Part: the small roller that carries the nose of a floor robot, in a carrier that swivels freely above it.
- It turns on a fixed steel pin, 2.0 in diameter, whose axis is 9 above the floor.
- The carrier's cheeks stand 12.8 apart, centred on the roller.
- The nearest fixed part above is 10.2 from the pin's axis, and the carrier's curved wall behind the roller comes to 9.8 from it in the middle and to 8.9 at 6 to either side.
- It rolls at 0.3 m/s. The usual load is 5.5 N, the worst 18 N.
- The carrier turns right round whenever the robot reverses, and the roller should then neither drag nor mark the floor.
- Grit, hair and damp; the owner takes it out to clean it, and nobody will oil it.
- 100,000 a year.

The pin's height sets the radius at 9 mm. The cheeks allow a width of 12, with 0.4 mm free on each side.

At 0.3 m/s the roller makes about 320 turns a minute, and the pin's surface slides at only 0.03 m/s. The worst load gives 18 / (2 x 12) = 0.75 MPa in the bore. Acetal runs dry on steel at that for a long time, so there is no separate bush, just a bore of 2.2 mm.

The tread is crowned from radius 9 in the middle to 7.5 at the edges. It touches the floor on a small spot, and so pivots there with little drag when the carrier swings round.

A solid roller would sink and cool slowly. I hollow both sides down to a 2 mm web, between a hub with 1.6 mm of wall and the rim. The mould parts at the crown and the gate sits on the web, off the running surface. There its scar lies 5 mm inside the hub's end, which may rub on a cheek.

CAD program (build123d, mm):

```python
"""Caster roller. The pin's axis is Z here, with the roller's left end up, and the origin is in the roller's middle."""

from build123d import *

SIDES = (1, -1)  # left, right
ROLLER_R = 9
ROLLER_W = 12
ROLLER_BORE = 2.2

half = ROLLER_W / 2
with BuildPart() as roller:
    with BuildSketch(Plane.XZ):
        with BuildLine():
            ThreePointArc((ROLLER_R - 1.5, -half), (ROLLER_R, 0), (ROLLER_R - 1.5, half))
            Polyline(*[(r, s * z) for s in SIDES for r, z in [(ROLLER_R - 1.5, half), (ROLLER_R - 2.9, half), (ROLLER_R - 3.1, 1), (2.9, 1), (2.7, half), (ROLLER_BORE / 2, half)][::s]])
        make_face()
    revolve(axis=Axis.Z)

result = roller.part
```
